- A harness crosses a rotating axis as a flat coil. This part is the coil's inner end and turns with the axis, ±167.5°.
- Datum: the lower end of a vertical Ø25 tube, bore 20 mm, that it hangs on. The harness leaves the coil and goes up through the tube.
- A pulley spins 10.5 mm above the datum. The coil slides on a fixed mat 52.5 mm below, inside a fence of 93 mm radius.
- The harness is about 8 mm thick and 810 mm long, with two turns at mid-range. While coiling it must not bend tighter than 30 mm radius.
- Its turning end is held by a clip with one M3 screw. The clip holds the harness 9 mm from its seat and must stay well above the turns.
- Light loads, dry air, 150 a year.

I turn this from 6061 aluminium as a cup, open below, with a brim; then it is tumbled and anodised so that nothing chafes the braid.

The cup is Ø70, so the harness can't wind tighter than 35 mm radius. It reaches 50.5 mm down and stops 2 mm above the mat, too little for a turn to slip under. A Ø36 hub grips the tube with two M4 set screws and rises 8 mm, which leaves 2.5 mm to the pulley.

The brim is Ø130, with its underside 15 mm below the datum. The clip hangs from it and holds the harness 28.5 mm above the mat, clear of the turns. Between brim and fence 28 mm stays open.

From the clip the harness goes in through a window in the wall, 34 x 16 mm with rounded corners, 4 mm under the brim, and then up the tube.

The part in FreeCAD (millimetres):

```python
"""Cable drum. Hangs on the cable tube's lower end, z = 0, and sets the coil's least radius; the harness goes in by the window under its brim."""

import FreeCAD as App
import Part
from FreeCAD import Vector

LEAD_IN = 0.5
NOTCH_R = 5.5
TUBE_D = 25
DRUM_D = 70
DRUM_H = 50.5
DRUM_WALL = 4
DRUM_WEB = 3
DRUM_HUB_D = 36
DRUM_HUB_H = 8
BRIM_D, BRIM_T, BRIM_DROP, DRUM_CLIP_R, DRUM_CLIP_ANGLE = 130, 4, 15, 62, 75  # the clip hangs under the brim
DRUM_WINDOW, DRUM_WINDOW_DROP = (34, 16, NOTCH_R), 27
CLIP_SCREW = [(9, 0)]
ORIGIN = Vector(0, 0, 0)
AXIS = Vector(0, 0, 1)


def section(*corners):
    """Half section of a turned piece, from corners (radius, z) or (radius, z, chamfer)."""
    places = [Vector(corner[0], 0, corner[1]) for corner in corners]
    points = []
    for k, corner in enumerate(corners):
        here = places[k]
        beside = [places[(k + step) % len(corners)] for step in (-1, 1)]
        points += [here + (other - here).normalize() * corner[2] for other in beside] if corner[2:] else [here]
    return Part.Face(Part.makePolygon(points + points[:1]))


def drum_window():
    width, height, radius = DRUM_WINDOW
    window = Part.makeBox(BRIM_D / 2, width, height, Vector(0, -width / 2, -DRUM_WINDOW_DROP - height / 2))
    return window.makeFillet(radius, [e for e in window.Edges if e.BoundBox.XLength > 1])


bore, hub, rim, inside = TUBE_D / 2, DRUM_HUB_D / 2, DRUM_D / 2, DRUM_D / 2 - DRUM_WALL
drum = section((bore, -DRUM_WEB, 1.5), (inside, -DRUM_WEB), (inside, -DRUM_H, 0.5), (rim, -DRUM_H, 1), (rim, -BRIM_DROP),
               (BRIM_D / 2, -BRIM_DROP, 1), (BRIM_D / 2, BRIM_T - BRIM_DROP, 0.5), (rim, BRIM_T - BRIM_DROP), (rim, 0, 0.5), (hub, 0),
               (hub, DRUM_HUB_H, 0.5), (bore, DRUM_HUB_H, LEAD_IN)).revolve(ORIGIN, AXIS, 360)
drum = drum.cut(drum_window())
for x, y in CLIP_SCREW:
    hole = Part.makeCylinder(3 / 2, BRIM_T, Vector(DRUM_CLIP_R - x, y, -BRIM_DROP))  # M3
    drum = drum.cut(hole.rotated(ORIGIN, AXIS, DRUM_CLIP_ANGLE))
for angle in (90, 180):
    hole = Part.makeCylinder(4 / 2, DRUM_HUB_D, Vector(0, 0, DRUM_HUB_H / 2), Vector(1, 0, 0))  # M4
    drum = drum.cut(hole.rotated(ORIGIN, AXIS, angle))

result = drum
Part.show(result)
```
